Three heavy plugs connect a robot to its cabinet, and this panel holds their sockets over an opening in a cast box. From a point midway across the box's back face and 145 mm above the floor, the opening runs from −168 to 47 mm across and 72 mm up and down. Tapped M6 holes lie at −188 and 55 across, 88 above and below. A separate cover starts at 67. Each size 24B socket stands upright, pushes a 34 × 110 insert through the panel, and is held by M4 screws at ±16 across and ±65 up from its own middle. Its locking levers are 57 wide and worked by gloved fingers. An M6 earth stud is needed too. People yank the plugs. Yearly need: 300.

This is a flat plate with holes, so laser cutting from 3 mm S235 makes it in one step with no tooling, and paint keeps rust off. It measures 268 × 196 with 8 mm corners, overlaps the opening on every side, and stops 1 mm short of the neighbouring cover.

The sockets stand 80 mm apart, at −141, −61 and 19. That leaves 23 mm between levers for fingers, and all three cut-outs still fall inside the 215 mm opening. Each cut-out is 36 × 112, 1 mm clear of the insert all round. The earth hole goes midway between the first two sockets, at −101, where a lug and nut fit behind, over a toothed washer that bites through the paint to the steel; on paint alone the panel could be left without earth. Four M6 screws at the corners pull the plate against the box, so a yanked plug loads the casting.

The part in build123d (millimetres):

```python
"""Connector panel."""

import math
from build123d import *

CLEAR = {3: 3.4, 4: 4.5, 5: 5.5, 6: 6.6, 8: 9, 10: 11, 12: 13.5, 16: 17.5, 20: 24}


def level(z, x=0, y=0, out=1):
    return Plane((x, y, z), (1, 0, 0), (0, 0, out))


def mirrored(*points):
    """Each (x, y) with its twin at -y."""
    return [(x, side * y) for x, y in points for side in (1, -1)]


def belt(circles):
    """The outline of a belt laid anticlockwise round circles (x, y, r); it runs hollow round those with r < 0."""
    if len(circles) == 1:
        return Face(Wire.make_circle(circles[0][2], level(0, *circles[0][:2])))
    pairs = list(zip(circles, circles[1:] + circles[:1]))
    normals = [math.atan2(y1 - y0, x1 - x0) - math.acos((r0 - r1) / math.hypot(x1 - x0, y1 - y0)) for (x0, y0, r0), (x1, y1, r1) in pairs]
    rim = lambda c, a: Vector(c[0] + c[2] * math.cos(a), c[1] + c[2] * math.sin(a))
    edges = []
    for (circle, following), came, goes in zip(pairs, normals[-1:] + normals, normals):
        turn = (goes - came) % math.tau if circle[2] > 0 else -((came - goes) % math.tau)
        edges += [Edge.make_three_point_arc(rim(circle, came), rim(circle, came + turn / 2), rim(circle, goes)), Edge.make_line(rim(circle, goes), rim(following, goes))]
    return Face(Wire(edges))


def oblong(x0, x1, y0, y1, r):
    return [(x1 - r, y0 + r, r), (x1 - r, y1 - r, r), (x0 + r, y1 - r, r), (x0 + r, y0 + r, r)]


def centred(size, r, x=0, y=0):
    return oblong(x - size[0] / 2, x + size[0] / 2, y - size[1] / 2, y + size[1] / 2, r)


def about(centre, points):
    return [(centre[0] + x, centre[1] + y) for x, y in points]


MULLION = (47, 86)
PANEL_SPOTS = mirrored((-188, 88), (MULLION[0] + 8, 88))
BOND_AT = (-400, -101)
PANEL_HALF, PANEL_SPLIT, PANEL_THICK = (202, 98), sum(MULLION) / 2, 3
SOCKET_PITCH = 80
SOCKET_AT, SOCKET_CUT, SOCKET_SPOTS = [(-141 + k * SOCKET_PITCH, 0) for k in range(3)], (36, 112), mirrored((16, 65), (-16, 65))  # size 24B bulkhead housings: main power, wrist power, signals
EARTH_AT = (BOND_AT[1], 0)


def plate(outline, thick, holes, windows=()):
    """A laser-cut plate: its outline as a belt, holes (x, y, d), and windows as belts."""
    with BuildPart() as part:
        with BuildSketch():
            add(belt(outline))
            for x, y, d in holes:
                with Locations((x, y)):
                    Circle(d / 2, mode=Mode.SUBTRACT)
            for window in windows:
                add(belt(window), mode=Mode.SUBTRACT)
        extrude(amount=thick)
    return part.part


PANEL = (oblong(-PANEL_HALF[0], PANEL_SPLIT - 0.5, -PANEL_HALF[1], PANEL_HALF[1], 8), PANEL_THICK,
         [(*p, CLEAR[6]) for p in [*PANEL_SPOTS, EARTH_AT]] + [(*p, CLEAR[4]) for at in SOCKET_AT for p in about(at, SOCKET_SPOTS)], [centred(SOCKET_CUT, 2, *at) for at in SOCKET_AT])

result = plate(*PANEL)
```
